A heating robot feels the height of the steel plate with a sprung probe. This part holds the probe upright between the two side plates of a lift. Datum: the probe's axis at the level of the side plates' holes, 107 mm above the steel.
- Side plates: inner faces 54 mm apart, each with two 4.5 mm holes, 6 mm before and 6 mm behind the axis.
- Probe: M12 x 1 barrel with a lock nut underneath. Its height must be adjustable.
- Behind, a wall stands 28 mm from the axis. In front, a heat shield rises forward at 46° from a point 12 mm ahead and 13 mm below the datum.
- Load: up to 22 N sideways at the probe's foot, level with the steel, when it climbs back over an edge.
- Splash water and some heat. Six a year.

A 22 N side load acts 107 mm below the holes, so the bridge sees about 2.4 N m and has to hold the probe square. It is one aluminium block, milled from bar and tapped in the ends.

Its length is the 54 mm between the side plates, so it also spaces them. The M12 x 1 thread runs through the full 12 mm of height: the probe screws up or down, then locks from below.

Two M4 threads in each end, 12 mm apart, stop the block from turning. If the probe is pushed fore or aft, each end takes 1.2 N m, a pair of forces of about 100 N, which M4 screws carry easily. The threads are 10 mm deep and end well short of the probe's hole. A depth of 22 mm leaves 5 mm of metal beside that hole, and the lower front edge passes the shield by more than 5 mm.

CAD program (FreeCAD, mm):

```python
"""Probe bridge.

x points forward, z up; the origin lies on the probe's axis in the bottom face, 6 mm below the datum.
"""

import FreeCAD as App
import Part
from FreeCAD import Vector

UP = Vector(0, 0, 1)
SIDES = (1, -1)

PITCH = {3: 0.5, 4: 0.7, 5: 0.8, 6: 1, 8: 1.25, 10: 1.5, 12: 1.75}
RUN_OUT = 2.5  # pitches drilled beyond a blind thread
COLUMN_W = 54
PROBE_X = 178
PROBE_D = 12
BRIDGE_L, BRIDGE_H, BRIDGE_Z, BRIDGE_SPAN = 22, 12, 101, 12
BRIDGE_SCREWS = [(PROBE_X + s * BRIDGE_SPAN / 2, BRIDGE_Z + BRIDGE_H / 2) for s in SIDES]


def tapped(shape, place, way, d, depth, blind=True):
    """The shape with a tapped hole, way pointing out of it; a blind one is drilled on past its thread."""
    shape = shape.cut(Part.makeCylinder(d / 2, depth, place, -way))
    if blind:
        pitch = PITCH[d]
        shape = shape.cut(Part.makeCylinder((d - pitch) / 2, depth + RUN_OUT * pitch, place, -way))
    return shape


bridge = Part.makeBox(BRIDGE_L, COLUMN_W, BRIDGE_H, Vector(-BRIDGE_L / 2, -COLUMN_W / 2, 0))
bridge = tapped(bridge, Vector(0, 0, BRIDGE_H), UP, PROBE_D, BRIDGE_H, blind=False)
for s in SIDES:
    for x, z in BRIDGE_SCREWS:
        place = Vector(x - PROBE_X, s * COLUMN_W / 2, BRIDGE_H / 2)
        bridge = tapped(bridge, place, Vector(0, s, 0), 4, 10)

result = bridge
Part.show(result)
```
